Coolant spray must not reach the encoder at the back of a servo motor, and this part shuts it in and carries its cable socket. It seats on a rear shield with a 75 mm spigot, 5 mm high and fitted with an O-ring, and M4 threads at (±35, 29) and (±25.5, −37.5) mm from the shaft's axis; behind that seat stands an encoder 48 mm in diameter and 31 mm long, with its leads looped at 29 mm radius. The socket faces up, 52.5 mm above the axis and 26 mm behind the seat, and has a 34 mm square flange, four M3 screws at 26 mm pitch and a 24 mm body that reaches inward with its solder cups; 3,000 covers are needed a year.

A round cup with a square socket boss has too many shapes to machine from solid at 3,000 a year, so it is die-cast in A380. One slide forms the socket's opening, across the main pull.

- The cup is 46 mm long with 2.5 mm walls. Its inner radius, at least 35.7 mm, clears the leads looped at 29 mm.
- Machining is kept to the rim's face, the 75 mm seat, 5.5 mm deep with a lead-in for the O-ring, the socket's face with a step beside it, and the screw holes.
- The boss is 37 mm wide, so the 34 mm flange rests fully on it. It has 8 mm of M3 thread, and is cored from the rim and recessed at both sides to avoid a thick lump.
- A rim 4 mm thick and 101 mm across carries the M4 screws outside the seal. Ten small ribs run along the outside.

The model, in CadQuery:

```python
"""Encoder cover, standing on its rim: z runs along the shaft's axis from the rim's face to the rear, and y is the brief's up."""

import math
import cadquery as cq

PITCH = {3: 0.5, 4: 0.7, 5: 0.8, 6: 1.0}
TAP_DRILL = {3: 2.5, 4: 3.3, 5: 4.2, 6: 5.0}
CLEAR = {3: 3.4, 4: 4.5, 5: 5.5}
LEAD_IN = 0.5
STOCK = 0.5  # on the faces of a casting that are machined
FRAME = 112
SPIGOT_H = 5
SEAT_DEEP = SPIGOT_H + 0.5
COVER_SPIGOT_D = 75
COVER_L = 46
COVER_R = (39.7, 38.2)
COVER_WALL = 2.5
COVER_RIM_R, COVER_RIM_T = 50.5, 4
COVER_SCREWS = [(s * x, y) for x, y in ((35, 29), (25.5, -37.5)) for s in (1, -1)]
COVER_FINS = [((22.3, 24), (27, 36), 43.5), ((33, 41.5), (13.8, 15.5), 39.5),
              *[((x, 37.3), (y - 0.8, y + 0.8), 43) for x, y in ((32, -16.3), (28, -22.6), (22, -28.9))]]  # x, y, length
BOSS_W, BOSS_TOP, BOSS_Z, BOSS_STEP = 37, 52.5, 26, 3
SOCKET_PITCH = 26
SOCKET_HOLE = 25
SOCKET_SCREWS = [(x * SOCKET_PITCH / 2, y * SOCKET_PITCH / 2) for x in (1, -1) for y in (1, -1)]


def corners(points):
    """Each corner (x, y, radius) of a closed outline, as the start, middle and end of its arc, or as one point."""
    out = []
    for before, here, after in zip(points[-1:] + points[:-1], points, points[1:] + points[:1]):
        p, radius = cq.Vector(*here[:2]), here[2] if len(here) > 2 else 0
        if not radius:
            out.append([p])
            continue
        a, b = (cq.Vector(*before[:2]) - p).normalized(), (cq.Vector(*after[:2]) - p).normalized()
        half = a.getAngle(b) / 2
        reach = radius / math.tan(half)
        out.append([p + a * reach, p + (a + b).normalized() * (radius * (1 / math.sin(half) - 1)), p + b * reach])
    return out


def outline(points, plane):
    """A closed outline with rounded corners, drawn on a workplane."""
    arcs = corners(points)
    last = arcs[0][-1]
    sketch = plane.moveTo(last.x, last.y)
    for arc in arcs[1:] + arcs[:1]:
        if (arc[0] - last).Length > 1e-6:
            sketch = sketch.lineTo(arc[0].x, arc[0].y)
        if len(arc) == 3:
            sketch = sketch.threePointArc((arc[1].x, arc[1].y), (arc[2].x, arc[2].y))
        last = arc[-1]
    return sketch.close()


def turned(points):
    """A round piece, from the (r, z) points of half its section."""
    return outline(points, cq.Workplane("XZ")).revolve(360, (0, 0, 0), (0, 1, 0))


def oblong(w, h, r=0, at=(0, 0)):
    return [(at[0] + x * w / 2, at[1] + y * h / 2, r) for x, y in ((-1, -1), (1, -1), (1, 1), (-1, 1))]


def drill_depth(size, thread):
    return thread + 3 * PITCH[size]


def tapped_hole(size, thread, point=0.6):
    """The room of a blind tapped hole, from z = 0 downward."""
    r, deep = TAP_DRILL[size] / 2, drill_depth(size, thread)
    return turned([(0, 0), (size / 2, 0), (size / 2, -thread), (r, -thread), (r, -deep), (0, -deep - point * r)])


def within(line):
    """The room between a turned line and the axis."""
    return turned([(0, line[0][1]), *line, (0, line[-1][1])])


def cover_room():
    return [(0, COVER_L - COVER_WALL), (COVER_R[1] - COVER_WALL, COVER_L - COVER_WALL, 1.5), (COVER_R[0] - COVER_WALL, -STOCK)]


BOSS_PLANE = cq.Plane(origin=(0, BOSS_TOP, BOSS_Z), xDir=(1, 0, 0), normal=(0, 1, 0))
BOSS_THREAD, BOSS_POCKET, BOSS_POCKET_DEEP = 8, [(-15, 47.3, 1.2), (-15, 37.3, 1.2), (0, 42, 20), (15, 37.3, 1.2), (15, 47.3, 1.2)], 10.3
BOSS_WAIST = ((15.7, 21), (36, 49), 11.5)  # the recess in each side of the boss: x, y, and where it starts


def cover_window():
    """The cored way from the socket's seat into the cover."""
    return cq.Workplane("XZ", origin=(0, BOSS_TOP + 3, BOSS_Z)).circle(SOCKET_HOLE / 2 + 1).extrude(25, taper=2.5)


def boss_pocket():
    """Cores the socket's boss out from the rim's face."""
    return outline(BOSS_POCKET, cq.Workplane("XY", origin=(0, 0, -STOCK))).extrude(BOSS_POCKET_DEEP, taper=3)


def cover_casting():
    end, lean = BOSS_Z + BOSS_W / 2, math.tan(math.radians(0.8))
    ribs = [((-BOSS_W / 2, BOSS_W / 2), (28, BOSS_TOP + 0.3), end, 0.8)]
    ribs += [(sorted((s * x[0], s * x[1])), y, length, 0.5) for x, y, length in COVER_FINS for s in (1, -1)]
    casting = turned([(0, -STOCK), (COVER_RIM_R, -STOCK), (COVER_RIM_R - 0.2, COVER_RIM_T, 0.5), (COVER_R[0], COVER_RIM_T, 1), (COVER_R[1], COVER_L, 1.5), (0, COVER_L)])
    for (x0, x1), (y0, y1), length, r in ribs:
        middle, more = ((x0 + x1) / 2, (y0 + y1) / 2), 2 * lean * length
        foot = outline(oblong(x1 - x0 + more, y1 - y0 + more, r, middle), cq.Workplane("XY", origin=(0, 0, -STOCK)))
        rib = outline(oblong(x1 - x0, y1 - y0, r, middle), foot.workplane(offset=STOCK + length)).loft(ruled=True)
        casting = casting.union(rib)
    casting = casting.cut(turned([*cover_room(), (0, -STOCK)])).cut(cover_window()).cut(boss_pocket())
    (x0, x1), (y0, y1), start = BOSS_WAIST
    for s in (1, -1):
        plane = cq.Plane(origin=(s * (x0 + x1) / 2, (y0 + y1) / 2, end), xDir=(1, 0, 0), normal=(0, 0, -1))
        casting = casting.cut(outline(oblong(x1 - x0, y1 - y0, 1.5), cq.Workplane(plane)).extrude(end - start, taper=0.8))
    return casting


def cover_seat():
    seat = COVER_SPIGOT_D / 2
    return [(seat + LEAD_IN, 0), (seat, 2 * LEAD_IN), (seat, SEAT_DEEP)]


thread = tapped_hole(3, BOSS_THREAD).val()
rim_stock = cq.Workplane("XY").rect(2 * FRAME, 2 * FRAME).extrude(-2 * STOCK)
boss_stock = cq.Workplane(BOSS_PLANE).box(FRAME, FRAME, 5, centered=(True, True, False))
boss_step = (
    cq.Workplane(BOSS_PLANE)
    .workplane(offset=-BOSS_STEP)
    .center(0, BOSS_W)
    .box(BOSS_W + 4, BOSS_W, 5, centered=(True, True, False))
)
socket_threads = cq.Workplane(BOSS_PLANE).pushPoints(SOCKET_SCREWS).eachpoint(lambda at: thread.moved(at), True)
screw_holes = cq.Workplane("XY").pushPoints(COVER_SCREWS).circle(CLEAR[4] / 2).extrude(COVER_RIM_T)

result = (
    cover_casting()
    .cut(rim_stock)
    .cut(within(cover_seat()))
    .cut(boss_stock)
    .cut(boss_step)
    .cut(socket_threads)
    .cut(screw_holes)
)
```
